Upright plate near the end of a robot's body. With a twin 52 mm further in, it holds the inner pivots of a left and a right pair of suspension arms.

Datum: ground at mid-robot; x toward this end, z up, mm.
- Arm side: face at x 164. Pivots run along x at y ±37.1, z 123 and 156. Each is an 8 mm sleeve clamped by an M4 bolt that enters from outside. At y 0 an upright sheet, 2.5 thick, runs along x to the twin and is welded to both plates, from the floor up to z 163.5.
- Below: floor top at z 55.5, 2.5 thick, with 14.3 x 2.8 slots at y ±30.
- Above: a sloping sheet whose underside passes x 166.5, z 168.4, and falls outward at 40 degrees.
- Leads of 3 mm cross within 4 of y ±14, at z 136.
- Load on this plate, each side, in a hard loaded turn: 170 N inward at the upper pivot, 220 N outward at the lower. Drive torque adds 180 N up or down.
- Spray and grit; 600 a year.

The loads lie almost wholly in the plate's own plane, so a flat piece is enough: 2.5 mm S235, laser-cut, with no bends. It is painted once it is welded in, as bare S235 would rust in the spray. At the lower pivot the 220 N outward and, at worst, all of the 180 N up or down make √(220² + 180²) = 284 N. On a 4 mm bolt that gives 284 / (4 × 2.5) = 28 MPa of bearing pressure, far below the steel's yield point of 235 MPa.

The plate is 91 mm wide, which leaves 8.4 mm from each pivot's centre to the edge and gives the 8 mm sleeve a full face to clamp on. The holes are 4.3 mm, a close fit for M4, since they set where the arms swing. The top corners are rounded at 7.5 mm.

A neck 40 mm wide rises to the sloping sheet, so the plate is held above as well as below. Two tabs drop into the floor's slots and stop 0.3 mm short of its underside. The upper pair of windows passes the leads; a lower pair opens the plate further down.

The model, in CadQuery:

```python
"""Outer lug. Reaches up to the sloping sheet."""

import math
import cadquery as cq

BODY_X = 205
TOP_Z, SHOULDER_Z, CHIN_Z, BELLY_Z = 188, 142, 72, 53
SLOPE = 40  # of the body's end, above and below its upright face
PANEL_T = 2
AXLE_X, AXLE_Z = 138, 76
FRAME_T = 2.5
TAB_W = 14
TAB_PLAY = 0.3
FLOOR_Z = BELLY_Z + FRAME_T
WINDOW_R = 6
LUG_GAP, LUG_Y, LUG_TAB_Y, LUG_EDGE, LUG_NECK_W = 52, 45.5, 30, 7.5, 40
LUG_WINDOWS = [(6, 24, 120, 148), (7, 34, 66, 106)]  # y from, to, z from, to; the leads pass through the first
ARM_L, ARM_DROP, ARM_RISE = 62, 15, 33  # between pivots; degrees below level at rest; upper arm above the lower
OUTER_PIVOT = (97, AXLE_Z + 31)  # y, z of the lower arm's outer pivot
INNER_PIVOT = (OUTER_PIVOT[0] - ARM_L * math.cos(math.radians(ARM_DROP)), OUTER_PIVOT[1] + ARM_L * math.sin(math.radians(ARM_DROP)))
LUG_TOP_Z = INNER_PIVOT[1] + ARM_RISE + LUG_EDGE
PIVOT_HOLE = 4.3
SIDES = (1, -1)


def tan(angle):
    return math.tan(math.radians(angle))


def end_outline(inset, low_z):
    """Corners (x, z) of the body's front end from the top down, taken inset below the outer skin and ending at low_z."""
    top = (BODY_X - (TOP_Z - SHOULDER_Z) / tan(SLOPE) - inset * tan(SLOPE / 2), TOP_Z - inset)
    shoulder = (BODY_X - inset, SHOULDER_Z - inset * tan(45 - SLOPE / 2))
    chin = (BODY_X - inset, CHIN_Z + inset * tan(45 - SLOPE / 2))
    return [top, shoulder, chin, (chin[0] - (chin[1] - low_z) / tan(SLOPE), low_z)]


def pivot_lug(neck_z, hole, corner_r=0):
    """Carries the inner pivots of a left and a right pair of arms; its neck is welded to the sloping sheet. Drawn flat, x across the robot."""
    y, z = INNER_PIVOT
    lug = (
        cq.Workplane("XY")
        .center(0, (FLOOR_Z + LUG_TOP_Z) / 2)
        .rect(2 * LUG_Y, LUG_TOP_Z - FLOOR_Z)
        .extrude(FRAME_T)
    )
    if corner_r:
        lug = lug.edges("|Z and >Y").fillet(corner_r)
    neck = (
        cq.Workplane("XY")
        .center(0, (LUG_TOP_Z + neck_z) / 2)
        .rect(LUG_NECK_W, neck_z - LUG_TOP_Z)
        .extrude(FRAME_T)
    )
    neck_corners = cq.selectors.BoxSelector(
        (-LUG_NECK_W / 2 - 1, LUG_TOP_Z - 1, 0), (LUG_NECK_W / 2 + 1, LUG_TOP_Z + 1, FRAME_T)
    )
    lug = lug.union(neck).edges("|Z").edges(neck_corners).fillet(FRAME_T)
    tabs = (
        cq.Workplane("XY")
        .pushPoints([(LUG_TAB_Y, FLOOR_Z), (-LUG_TAB_Y, FLOOR_Z)])
        .rect(TAB_W, 2 * (FRAME_T - TAB_PLAY))
        .extrude(FRAME_T)
    )
    pivots = (
        cq.Workplane("XY")
        .center(0, z + ARM_RISE / 2)
        .rarray(2 * y, ARM_RISE, 2, 2)
        .circle(hole / 2)
        .extrude(FRAME_T)
    )
    lug = lug.union(tabs).cut(pivots)
    for y0, y1, z0, z1 in LUG_WINDOWS:
        windows = (
            cq.Workplane("XY")
            .pushPoints([(side * (y0 + y1) / 2, (z0 + z1) / 2) for side in SIDES])
            .rect(y1 - y0, z1 - z0)
            .extrude(FRAME_T)
            .edges("|Z")
            .fillet(WINDOW_R)
        )
        lug = lug.cut(windows)
    return lug


top = end_outline(PANEL_T + FRAME_T, FLOOR_Z)[0]

result = pivot_lug(top[1] - (AXLE_X + LUG_GAP / 2 + FRAME_T - top[0]) * tan(SLOPE), PIVOT_HOLE, LUG_EDGE)
```
